- Job: inner, driven half of a walking robot's left shin, from knee to ankle drive. A lid closes it at a seam 13.5 mm outward of the leg's midplane.
- Datum: knee axis and midplane.
- Knee horn: disc 20 mm across, flats 17 apart, 19.4 to 22.4 inward; four M2 threads on a 14 mm circle. The head of its centre screw, 5.7 across, stands 1.65 proud on the inward side.
- Thigh: 36.4 mm wide. Straight, it reaches 24 below the knee axis; bent by 100°, its rear edge comes 35 below, behind the axis.
- Ankle drive: 24.7 x 45.2 x 32 mm, axis 68 below the knee, tail up. M2 threads at ±10.25, 39 below the knee, on lands 14.5 from the midplane. Round the axis a boss 13 across stands 1.5 out of each side.
- Ankle fork: 38.8 mm wide inside, end wall 17.5 from the ankle axis.
- A lead of three 1.3 mm cores crosses the knee and needs slack. A second one runs from the ankle drive across the ankle to the foot.
- Load: 1.86 N m stall at each joint, 22 N body weight.
- 10,000 a year.

Knee stall loads each horn screw with 1.86 / (4 x 0.007) = 66 N, and every step loads the shin again. I mould it in PC-ABS, 2 mm thick.

The knee cheek takes the horn in a pocket with two flats. Its four screws clamp 2 mm of plastic.

Below the cheek the shell opens into a bowl, which holds the lead's slack. The bowl's rear wall is cut down to 39 mm below the knee axis, because the thigh's edge comes to 35 there at full bend.

The bowl narrows into a stem round the ankle drive. The stem is 18.2 mm from midplane to face, with radius 16.5 at the ankle, which leaves 1.2 mm to the fork's cheek and 1 mm to its end wall.

Two M2 screws fix this half to the drive. The lid can be screwed to the drive's other side, so the shells need no screw posts of their own. A slot 1.1 mm wide pinches the first lead. A rib that ends 1.1 mm from the drive's flank pinches the second against it, and this lead leaves by a notch in the stem's rear wall.

The part in CadQuery (millimetres):

```python
"""Inner half of the left shin. The origin lies on the knee axis in the midplane; x runs backward, y up, z outward.
It is drawn with z inward, and the last line mirrors it."""

import math
import cadquery as cq

SHIN = 68
WALL = 2
CORE_DRAFT = 0.75  # bosses, seats and openings; the outer faces have 1
LEAD_IN = 0.4
WELL_BOSS_D, WELL_D, CLEAR_D = 7, 4.5, 2.4  # for M2 screws with sunk heads
CORE_D = 1.3
LEAD_W, LEAD_NOTCH = 3 * CORE_D, 2.7  # a servo lead's width, and how far its notch reaches inward of the midplane
GRIP, GRIP_T, GRIP_MOUTH = CORE_D - 0.2, 1.15, 1  # a slot that pinches a lead, the rib that has it, and its lead-in
SERVO_W = 24.7
SERVO_NOSE = SERVO_W / 2
SERVO_FACE = 16
SERVO_LAND = 14.5
SERVO_HOLES = [(-10.25, -29), (10.25, -29)]  # M2, on both lands
SERVO_SEAT = 16.3
SERVO_BOSS_D = 13
SERVO_PLAY = 0.2
HORN_D = 20
HORN_FLATS = 17
HORN_T = 3
HORN_PCD = 14
HORN_HOLES = [(x * HORN_PCD / 8 ** 0.5, y * HORN_PCD / 8 ** 0.5) for x in (-1, 1) for y in (-1, 1)]
CASE_HALF = SERVO_FACE + SERVO_PLAY + WALL  # a shell round a servo
CHEEK_IN = CASE_HALF + 1.2  # inner face of every fork
HORN_TOP = CHEEK_IN + HORN_T
HORN_SEAT = HORN_TOP + WALL  # heads of the horn screws
LEG_HALF, LEG_EDGE, JOINT_R = 29, 2.6, 16.5
LID = 13.5  # thigh and shin are a deep half and a lid; their seam lies so far from the middle
SHIN_NOTCH = (6, 10, 1, 16, -62)
BOWL_GRIP = (-20, -36.5)
ANKLE_GRIP = (SERVO_NOSE + GRIP / 2, -50)
SHIN_BOWL = [(0, 0, 22.5), (-31, -14, -7), (-36.5, -25.5, 4.5), (-14.5, -38.5, 10.5), (10, -35, 11)]  # cheek, hollow, lip, and the slope down into the stem
SHIN_CHEEK = [(0, 0, 19), (-26.5, -17.5, -6.5), (-26.5, -28, 3.5), (-8, -28.5, 9), (9, -30, 8.5)]  # the flat of its side, toward which the bowl rounds off
SHIN_STEM = [(-21, -38, 4.5), (-31, -58, -14.5), (0, -SHIN, JOINT_R), (12, -34, 4.5)]
SHIN_MOUTH = [(-34, 40, 2), (-34, -24, 2), (12, -27, -2), (16, -37, 2), (40, -37, 2), (40, 40, 3)]


def belt(circles, inset=0.0, z=0.0):
    """The wire of a belt drawn round circles (x, y, radius), moved in by inset."""
    rims = [(cq.Vector(x, y, z), r - inset) for x, y, r in circles]
    normals = []
    for (a, ra), (b, rb) in zip(rims, rims[1:] + rims[:1]):
        turn = math.atan2((b - a).y, (b - a).x) - math.acos((ra - rb) / (b - a).Length)
        normals.append(cq.Vector(math.cos(turn), math.sin(turn), 0))
    edges = []
    for k, (centre, r) in enumerate(rims):
        before, after, (next_centre, next_r) = normals[k - 1], normals[k], rims[(k + 1) % len(rims)]
        edges.append(cq.Edge.makeTangentArc(centre + before * r, cq.Vector(-before.y, before.x, 0), centre + after * r))
        edges.append(cq.Edge.makeLine(centre + after * r, next_centre + after * next_r))
    return cq.Wire.assembleEdges(edges)


def oblong(x0, x1, y0, y1, r):
    """The outline of a rectangle with round corners."""
    return [(x1 - r, y1 - r, r), (x0 + r, y1 - r, r), (x0 + r, y0 + r, r), (x1 - r, y0 + r, r)]


def centred(w, h, r, x=0, y=0):
    return oblong(x - w / 2, x + w / 2, y - h / 2, y + h / 2, r)


def pad(outline, z0, z1, inset=0.0, draft=CORE_DRAFT, edge=0.0):
    """An outline at z0, drawn up to z1 with draft, its top edge rounded."""
    block = cq.Workplane("XY").add(belt(outline, inset, z0)).toPending().extrude(z1 - z0, taper=draft)
    if edge:
        block = block.faces(">Z").edges().fillet(edge)
    return block


def hanging(outline, z0, z1, draft=0.6):
    """A pad that has its outline at z0 and grows toward z1: a rib under a wall."""
    return pad(outline, -z1, -z0, -(z1 - z0) * math.tan(math.radians(draft)), draft).mirror("XY")


def cushion(foot, waist, face, z0, z1, z2, fullness, inset=0.0, draft=1):
    """A half body that narrows from the outline foot at z0 toward waist, and from z1 rounds over into the flat outline face at z2."""
    top, stop = z2 - inset, math.radians(81)
    steps, rises = round(6.5 * (z1 - z0) / (top - z1)), [math.sin(stop * k / 9) for k in range(10)]
    overs = [1 - math.sqrt(1 - rise ** fullness) for rise in rises]
    levels = [(z0 + (z1 - z0) * k / steps, 0) for k in range(steps)] + [(z1 + (top - z1) * rise / rises[-1], over / overs[-1]) for rise, over in zip(rises, overs)]
    sections = []
    for z, over in levels:
        outline = [[a + (b - a) * ((z - z0) / (z2 - z0)) ** 2 + (c - b) * over for a, b, c in zip(*circles)] for circles in zip(foot, waist, face)]
        sections.append(belt(outline, inset + (z - z0) * math.tan(math.radians(draft)), z))
    return cq.Workplane(obj=cq.Solid.makeLoft(sections))


def turned(profile, at=(0, 0)):
    """A solid of revolution about z from (radius, z) points."""
    return cq.Workplane("XZ", origin=(*at, 0)).polyline(profile).close().revolve(360, (0, 0, 0), (0, 1, 0))


PIN_TAPER = math.tan(math.radians(CORE_DRAFT))


def boss(at, d, z0, z1=70):
    """A round boss that is d across at its free end z0."""
    return turned([(0, z0), (d / 2, z0), (d / 2 + abs(z1 - z0) * PIN_TAPER, z1), (0, z1)], at)


def well(at, z0, seat, top=70, d=WELL_D, clear=CLEAR_D):
    """A screw's clearance hole from z0 to its seat, and the well of its head."""
    return turned([(0, z0 - 0.1), (clear / 2, z0 - 0.1), (clear / 2, seat), (d / 2, seat), (d / 2 + (top - seat) * PIN_TAPER, top), (0, top)], at)


def tied(at, d, z0, to, z1=40):
    """A boss that is joined to the wall at the point to."""
    return hanging([(*at, d / 2), (*to, d / 2)], z0, z1)


def rib(x0, x1, y0, y1, z0=0, z1=40):
    return hanging(oblong(x0, x1, y0, y1, 0.4), z0, z1)


def window(outline, top=CHEEK_IN, parting=0):
    """An opening that runs out through the parting plane."""
    return pad(outline, parting - 2, top)


def grip_slot():
    """The slot that pinches a lead which runs along y through the origin; it is pressed in from -z."""
    half, r = LEAD_W / 2 + 0.1, GRIP / 2
    side = [(r - half * PIN_TAPER, half), (r + half * PIN_TAPER, -half), (r + LEAD_IN, -half - GRIP_MOUTH - 0.2)]
    return cq.Workplane("XZ").polyline(side[::-1] + [(-x, z) for x, z in side]).close().extrude(1.5, both=True)


def lead_grip(x0, x1):
    """Strain relief: a rib from x0 to x1 with such a slot."""
    return rib(x0, x1, -GRIP_T / 2, GRIP_T / 2, -LEAD_W / 2 - GRIP_MOUTH).cut(grip_slot())


def horn_shape(z0, z1, grow=0.0, draft=CORE_DRAFT):
    """The outline of horn and idler: a disc with two flats."""
    r, y = HORN_D / 2 + grow, HORN_FLATS / 2 + grow
    x = math.sqrt(r ** 2 - y ** 2)
    return (
        cq.Workplane("XY", origin=(0, 0, z0))
        .moveTo(x, -y)
        .threePointArc((r, 0), (x, y))
        .lineTo(-x, y)
        .threePointArc((-r, 0), (-x, -y))
        .close()
        .extrude(z1 - z0, taper=draft)
    )


def cheek_seat(top):
    """Boss and holes by which a fork's cheek, top high, takes a horn with four screws."""
    ring = horn_shape(-36, -CHEEK_IN, 1.9).mirror("XY")
    pocket, lead_in = horn_shape(CHEEK_IN - 1, HORN_TOP, 0.1), horn_shape(CHEEK_IN - 0.3, CHEEK_IN + 0.4, 0.7, 45)
    holes = [lead_in, pocket] + [pad(centred(w, h, 1), HORN_TOP - 1, top - WALL) for w, h in ((HORN_D - 1.5, 3), (3, HORN_FLATS - 1))]
    holes += [boss((0, 0), 6.6, top - WALL, HORN_TOP - 1)] + [well(hole, HORN_TOP, HORN_SEAT) for hole in HORN_HOLES]
    return ring, holes


def shin_skin(parting, inset=0.0):
    bowl = cushion(SHIN_BOWL, SHIN_BOWL, SHIN_CHEEK, parting, LID, LEG_HALF, 2.2, inset)
    return bowl.union(pad(SHIN_STEM, parting, CASE_HALF - inset, inset, 1, LEG_EDGE - inset))


def servo_seat(at, screws):
    """Holes by which a half shell holds a servo: two screws, and a bore for the servo's own boss."""
    r = SERVO_BOSS_D / 2 + SERVO_PLAY / 2
    bore = turned([(0, SERVO_FACE), (r + 0.6, SERVO_FACE), (r, SERVO_FACE + 0.6), (r, CHEEK_IN), (0, CHEEK_IN)], at)
    return [bore] + [well(hole, SERVO_LAND, SERVO_SEAT) for hole in screws]


def shin_half():
    """The deep, driven half of a shin: one cheek of the knee, the open bowl under it, and the stem round the ankle pitch servo."""
    parting = -LID
    front, rear = ((x, -y - SHIN) for x, y in SERVO_HOLES)
    holes = servo_seat((0, -SHIN), (front, rear))
    bosses = [boss(front, WELL_BOSS_D - 0.4, SERVO_LAND), tied(rear, WELL_BOSS_D - 0.4, SERVO_LAND, (rear[0] + 4, rear[1] - 2.4))]
    seat, seat_holes = cheek_seat(LEG_HALF)
    grips = [
        lead_grip(-3, 12).rotate((0, 0, 0), (0, 0, 1), -90).translate((*BOWL_GRIP, 0)),
        lead_grip(-0.1, 5).translate((*ANKLE_GRIP, 0)),
    ]
    cavity = shin_skin(parting, WALL)
    for part in [seat, *bosses, *grips]:
        cavity = cavity.cut(part)
    shin = (
        shin_skin(parting)
        .cut(cavity)
        .cut(window(SHIN_MOUTH, parting=parting))
        .cut(window(centred(*SHIN_NOTCH), LEAD_NOTCH, parting))
    )
    for hole in holes + seat_holes:
        shin = shin.cut(hole)
    return shin


result = shin_half().mirror("XY")
```
